- Lid of a palm-sized toy quadcopter; 200,000 a year. Tools have at most three slides.
- Datum: craft's centre at the seam, x right, y forward, z up, mm.
- Seam outline: waist 41.4 wide, 48.2 long; four arms about 10 wide at the neck, ending in rounds of radius 6.2 at (±45.5, ±44.5).
- The lower shell's lip, 0.5 × 0.5, stands 0.6 inside that outline.
- Trap four 7.0 motor cans, tops at z 5.5, and let the propellers' wash reach them. Hubs, 3.2 across, start at z 6.4.
- On each arm 1.4 screws come from below, 23.5 and 53 from the centre, through seats at z −0.8 and −1.8.
- Hold down a lens brim (top z −1.65, 48 out) and a 3 mm lamp lying with its axis at z 0, 36.7 out.
- Finger access to a slide switch at the tail.
- Show each motor's way of turning: from above, front right and rear left anticlockwise, the other two clockwise.
- A hand presses the middle with 20 N.

Nearly everything here can be formed by a tool that opens straight up and down, so I shape the rest to suit and use no slides. It is injection moulded in ABS, 0.95 mm thick, parted at the seam, with a dome about 10.6 mm high. How far that gives under 20 N is to be tested.

A turret over each motor has four ribs that narrow to 6.9 mm and grip the can; its roof, at z 5.7, traps it. A 4.8 mm hole clears the hub. Four windows cut the turret's top corner, and 32 slots cut the sloping arm edges, so pins in the mould can form them all.

Screw bosses, 3 mm across with 1.1 mm pilots, reach down to the two seats. Small fingers end 0.1 mm above the lens and the lamp. The rim is stepped 0.45 mm in from its edge to take the lip. A half-round notch 6.2 mm wide opens the tail at the switch, and an arrowhead 0.2 mm proud marks each arm.

The part in build123d (millimetres):

```python
"""Upper shell."""

import functools
import math
from build123d import *

MOTOR_X, MOTOR_Y = 45.5, 44.5
REACH = math.hypot(MOTOR_X, MOTOR_Y)
ARM_ANGLE = math.degrees(math.atan2(MOTOR_Y, MOTOR_X))
ARM = Plane.XY.rotated((0, 0, ARM_ANGLE))  # x along the front right arm
WALL = 0.95
DRAFT = 0.7
LEAD_IN = 0.3
TIGHT = 0.09
PLAY = 0.2
WAIST_X, WAIST_Y, POD_R = 20.7, 24.1, 6.2
RIM_ROWS = [(25, 7.8, 11.1), (30, 6.3, 8.7), (35, 5.4, 7), (40, 5, 5.9), (45, 4.9, 5.4), (50, 4.9, 5.2), (55, 5.1, 5.2), (59.5, 5.8, 5.8), (REACH, POD_R, POD_R)]
DOME_ROWS = ((11, 10.5, 10, 14), (10.6, 10, 10, 14), (9.5, 7.2, 9, 14), (7.6, 4.6, 7, 12), (5.7, 4.1, 5, 8), (4.4, 4, 4, 3), (4, 4, 4, 3))
ROUND_SHOULDER = 3
LIP_STEP = 0.45
LIP_H = 0.5
PORT_D, PORT_Y = 6.2, -21.8  # finger notch in the tail, at the switch
VENTS = [(35, 1.4, 2.7, 4.1), (37.6, 1.3, 2.8, 3.7), (40.2, 1.2, 2.9, 3.5), (42.8, 1, 3, 3.5)]
VENT_SILL = 1.9
ARROW_R = 1.3
ARROW_H = 0.2
ARM_ARROW = 54.5
CAN_D = 7
CAN_TOP = 5.5
TURRET_ROOF = CAN_TOP + PLAY
TURRET_R, TURRET_TOP_R, TURRET_RING_R, TURRET_RING_H, TURRET_HOLE_R = 5.6, 5.15, 3.3, 0.5, 2.4
WINDOW_W, WINDOW_R, WINDOW_SILL = 2.4, 3.8, 4.3
PILOT_D = 1.1
BOSS_D = 3
ROOT_SCREW, ROOT_FACE, ROOT_PILOT = 23.5, -0.8, 7.2  # along the arm, where the bosses meet, top of the pilot hole
GUARD_SCREW, GUARD_FACE, GUARD_PILOT = 53, -1.8, 3
LAMP_AT = 35.1
LAMP_D = 3
LAMP_FLANGE = 1
LENS_AT = 43.2
LENS_L = 10
LENS_SEAT = -2.6


def on_arm(along, across=0, z=0):
    return ARM.from_local_coords((along, across, z))


def quartered(shapes):
    """Shapes of the front right quarter, with their mirror images in the other three."""
    shapes = [*shapes, *(s.mirror(Plane.YZ) for s in shapes)]
    return [*shapes, *(s.mirror(Plane.XZ) for s in shapes)]


def on_all_arms(part):
    """A feature that is drawn along x, on each of the four arms."""
    return quartered([s.moved(ARM.location) for s in part.solids()])


@functools.cache
def rims():
    """The seam from the waist to the pod: along the side, and along the nose."""
    side = [Vector(WAIST_X, 0), *(on_arm(s, -w) for s, w, _ in RIM_ROWS)]
    end = [Vector(0, WAIST_Y), *(on_arm(s, w) for s, _, w in RIM_ROWS)]
    return Edge.make_spline(side, [(0, 1), ARM.x_dir]), Edge.make_spline(end, [(1, 0), ARM.x_dir])


def rim_spot(flank, t):
    """A point of rim 0 or 1, and the way inward from it."""
    rim = rims()[flank]
    return rim @ t, (rim % t).cross(Vector(0, 0, 2 * flank - 1))


@functools.cache
def rim_points(flank):
    return [complex(p.X, p.Y) for p in rims()[flank].positions([k / 300 for k in range(301)])]


def from_rim(flank, p):
    points = rim_points(flank)
    k = min(range(len(points) - 1), key=lambda k: abs(points[k] + points[k + 1] - 2 * p))
    way = points[k + 1] - points[k]
    return abs(p - points[k] - way * min(max(((p - points[k]) / way).real, 0), 1))


def row_at(rows, part):
    """The rows, blended at that part of the way from the middle to a motor."""
    place = min(part, 1) * (len(rows) - 1)
    weights = [sum(math.exp(-1.3 * (place - at) ** 2) for at in {k, -k, 2 * len(rows) - 2 - k}) for k in range(len(rows))]
    return [sum(w * v for w, v in zip(weights, column)) / sum(weights) for column in zip(*rows)]


def arch(t, shoulder=ROUND_SHOULDER):
    """A flank: it leaves the seam upright and turns into the top at t = 1."""
    return math.sqrt(t / (1 + t**shoulder) ** (1 / shoulder))


def crown(rows, x, y, creased=False):
    """The skin's height over a point of the plan. creased: the shoulder is a sharp line, which fades toward the pod."""
    p = complex(abs(x), abs(y))
    if (p / complex(MOTOR_X, MOTOR_Y)).real > 0.998:  # the pod is round
        high, _, run, _ = row_at(rows, 1)
        off = abs(p - complex(MOTOR_X, MOTOR_Y))
        return high * arch((POD_R - off) / run) * arch((POD_R + off) / run)
    high, side_run, end_run, crease = row_at(rows, abs(p) / REACH)
    crease *= crease / ROUND_SHOULDER if creased else 1
    return high * arch(from_rim(0, p) / side_run, crease) * arch(from_rim(1, p) / end_run) * arch(from_rim(1, p.conjugate()) / end_run)


def half_section(rows, flank, t, wall, steps=14):
    """The curve from a rim up to the arm's spine, wall under the skin."""
    (rim, inward), spine = rim_spot(flank, t), on_arm(t * REACH)

    def spot(part):
        p = rim + (spine - rim) * part
        fall = [(crown(rows, p.X - dx, p.Y - dy) - crown(rows, p.X + dx, p.Y + dy)) / 0.02 for dx, dy in ((0.01, 0), (0, 0.01))]
        return Vector(p.X, p.Y, crown(rows, p.X, p.Y)) - Vector(*fall, 1).normalized() * wall

    step = math.pi / 2 / steps
    points = [rim + (inward - Vector(0, 0, 0.2)) * wall, *(spot(1 - math.cos(k * step)) for k in range(1, steps + 1))]
    ways = [(inward * 0.02 + Vector(0, 0, 1)) * (points[1].Z - points[0].Z), (points[-1] - spot(0.99)) * 100 * step]
    return Edge.make_spline(points, ways, parameters=list(range(steps + 1)), scale=False)


def creased_section(rows, flank, t, steps=10):
    """Two curves from a rim up to the arm's spine, which meet on the shoulder."""
    (rim, inward), side, spine = rim_spot(flank, t), rim_spot(0, t)[0], on_arm(t * REACH)
    knee = 0.5
    for k in range(2, 16):
        p = side + (spine - side) * knee
        knee += math.copysign(0.5**k, row_at(rows, p.length / REACH)[1] - from_rim(0, complex(p.X, p.Y)))

    def spot(part):
        p = rim + (spine - rim) * part
        return Vector(p.X, p.Y, crown(rows, p.X, p.Y, creased=True))

    slope = [rim, *(spot(knee * (k / steps) ** 2) for k in range(1, steps + 1))]
    top = [spot(knee + (1 - knee) * k / 4) for k in range(5)]
    if flank == 0 and t < 1:
        below, above = (top[0] - spot(0.96 * knee)) / (0.04 * knee), (top[1] - top[0]) * 4 / (1 - knee)
    else:  # toward the nose, the tail and the pod the shoulder is smooth
        below = above = (spot(knee + 0.01) - spot(knee - 0.01)) * 50
    return [Edge.make_spline(slope, [(inward * 0.02 + Vector(0, 0, 1)) * slope[1].Z, below * 2 * knee / steps], parameters=list(range(steps + 1)), scale=False),
            Edge.make_spline(top, [way * (1 - knee) / 4 for way in (above, (top[-1] - spot(0.99)) * 100)], parameters=list(range(5)), scale=False)]


@functools.cache
def skin(rows, wall=0.0, creased=False, stations=18):
    """One arm lofted through its sections and closed by the round pod, mirrored into an X. With wall: the room inside, which runs past the seam."""
    places = [k / stations - math.sin(2 * math.pi * k / stations) / 12 for k in range(stations + 1)]
    sections = [[creased_section(rows, flank, t) if creased else [half_section(rows, flank, t, wall)] for flank in (0, 1)] for t in places]
    pod = [Face.revolve(curve, 180, Axis((MOTOR_X, MOTOR_Y, 0), (0, 0, 1))) for curve in sections[-1][0]]
    top = Shell(quartered([*Shell.make_loft([Wire([*side, *end]) for side, end in sections]).faces(), *pod]))
    brim = [e for e in top.edges() if abs((e @ 0.5).Z + 0.2 * wall) < 1e-4]
    return Solid(Shell([*top.faces(), Face(Wire(brim))]))


@functools.cache
def seam_outline(inset):
    """The plan of the seam, drawn in by inset."""
    edges = []
    for flank in (0, 1):
        spots = [rim_spot(flank, k / 24) for k in range(25)]
        edges.append(Edge.make_spline([p + inward * inset for p, inward in spots], [rims()[flank] % 0, ARM.x_dir]))
    edges.append(Edge.make_three_point_arc(edges[0] @ 1, on_arm(REACH + POD_R - inset), edges[1] @ 1))
    return Face(Wire(quartered(edges)))


def seam_prism(inset, low, high):
    return Solid.extrude(seam_outline(inset).moved(Pos(Z=low)), (0, 0, high - low))


def post(x, y, d, start, end, draft=DRAFT):
    """An upright round of diameter d at z = start, which widens by its draft on the way to z = end."""
    way = math.copysign(1, end - start)
    return Solid.make_cone(d / 2, d / 2 + abs(end - start) * math.tan(math.radians(draft)), abs(end - start), Plane((x, y, start), z_dir=(0, 0, way)))


def turned(profile, x=0):
    """A solid of revolution about the upright through x; the profile's points are (radius, z)."""
    return Solid.revolve(Face(Wire.make_polygon([(x + r, 0, z) for r, z in profile])), 360, Axis((x, 0, 0), (0, 0, 1)))


def tail_port():
    return Solid.make_cylinder(PORT_D / 2, 5, Plane((0, PORT_Y, 0), x_dir=(1, 0, 0), z_dir=(0, -1, 0)))


def pilot_hole(x, y, mouth, floor):
    """A cored hole for a self-tapping screw, with its lead-in."""
    way, r = math.copysign(1, floor - mouth), PILOT_D / 2
    taper = abs(floor - mouth) * math.tan(math.radians(DRAFT))
    return turned([(0, mouth), (r + 0.2, mouth), (r + 0.03, mouth + way * LEAD_IN), (r + 0.03 - taper, floor), (0, floor)]).moved(Pos(x, y))


@functools.cache
def upper_outside():
    top = TURRET_ROOF + WALL
    with BuildPart() as turret:
        with BuildSketch(Plane.XZ) as section:
            Polygon((0, 0.5), (TURRET_R, 0.5), (TURRET_TOP_R, top), (TURRET_RING_R, top), (TURRET_RING_R - 0.05, top + TURRET_RING_H), (0, top + TURRET_RING_H), align=None)
            fillet(section.vertices().filter_by(lambda v: v.X == TURRET_TOP_R), 0.5)
            fillet(section.vertices().group_by(Axis.Y)[-1].sort_by(Axis.X)[-1], 0.25)
        revolve(axis=Axis.Z)
    with BuildPart() as openings:
        add(post(REACH, 0, 2 * TURRET_HOLE_R, CAN_TOP - 0.2, top + 1))
        with BuildSketch(Plane.XY.offset(WINDOW_SILL)):
            with Locations((REACH, 0)), PolarLocations(WINDOW_R + 1.2, 4):
                RectangleRounded(2.4, WINDOW_W, 0.3)
        extrude(amount=3, taper=-2)
        with BuildSketch(Plane.XY.offset(VENT_SILL)):
            for along, width, side, end in VENTS:
                with Locations((along, -side - 2), (along, end + 2)):
                    SlotOverall(4, width, rotation=90)
        extrude(amount=6, taper=-1)
    with BuildPart() as arrow:
        spot = on_arm(ARM_ARROW)
        with BuildSketch(Plane.XY.offset(crown(DOME_ROWS, spot.X, spot.Y) + ARROW_H)):
            with Locations((ARM_ARROW, 0)):
                RegularPolygon(ARROW_R, 3, rotation=-90)
        extrude(amount=-WALL, taper=-5)
    with BuildPart() as outside:
        add(skin(DOME_ROWS, creased=True))
        add([*on_all_arms(turret.part.moved(Pos(REACH))), *on_all_arms(arrow.part)])
        add(on_all_arms(openings.part), mode=Mode.SUBTRACT)
    return outside.part


@functools.cache
def upper_bosses():
    """What reaches down into the lower shell in one arm: two screw bosses, and a finger that keeps the lens in"""
    with BuildPart() as bosses:
        for along, face, floor in ((ROOT_SCREW, ROOT_FACE, ROOT_PILOT), (GUARD_SCREW, GUARD_FACE, GUARD_PILOT)):
            add(post(along, 0, BOSS_D, face, 9, draft=1))
            add(pilot_hole(along, 0, face, floor), mode=Mode.SUBTRACT)
        with BuildSketch(Plane.XY.offset(LENS_SEAT + WALL + PLAY / 2)):
            with Locations((LENS_AT + LENS_L / 2, 0)):
                Rectangle(1.1, 2.4)
        extrude(amount=7, taper=-DRAFT)
    return bosses.part


@functools.cache
def upper_room():
    bore = turned([(0, -0.1), (TURRET_R - WALL + 0.05, -0.1), (TURRET_TOP_R - WALL + 0.05, TURRET_ROOF), (0, TURRET_ROOF)], REACH)
    with BuildPart() as ribs:
        # four ribs grip the top of the can
        with BuildSketch(Plane.XY.offset(CAN_TOP - 2.6)):
            with Locations((REACH, 0)), PolarLocations((CAN_D - TIGHT + 1.5) / 2 + 0.03, 4, start_angle=45):
                Rectangle(1.5, WALL)
        extrude(amount=3, taper=-DRAFT)
        chamfer(ribs.edges().group_by(Axis.Z)[0].sort_by_distance((REACH, 0, 0))[:4], LEAD_IN)
        # a finger keeps the lamp in its cradle
        with BuildSketch(Plane.XY.offset((LAMP_D + PLAY) / 2)):
            with Locations((LAMP_AT + LAMP_FLANGE + 0.15 + WALL / 2, 0)):
                Rectangle(WALL, 2.4)
        extrude(amount=5, taper=-DRAFT)
    with BuildPart() as room:
        add(skin(DOME_ROWS, WALL))
        add(on_all_arms(bore))
        add(seam_prism(LIP_STEP, -0.5, LIP_H + 0.1))
        add(tail_port())
        add([*on_all_arms(ribs.part), *on_all_arms(upper_bosses())], mode=Mode.SUBTRACT)
    return room.part


@functools.cache
def upper_spigots():
    """What stands beyond the seam."""
    with BuildPart() as spigots:
        add(upper_bosses())
        split(bisect_by=Plane.XY, keep=Keep.BOTTOM)
    return on_all_arms(spigots.part)


spigots = upper_spigots()
with BuildPart() as shell:
    add(upper_outside())
    add(upper_room(), mode=Mode.SUBTRACT)
    add(spigots)

result = shell.part
```
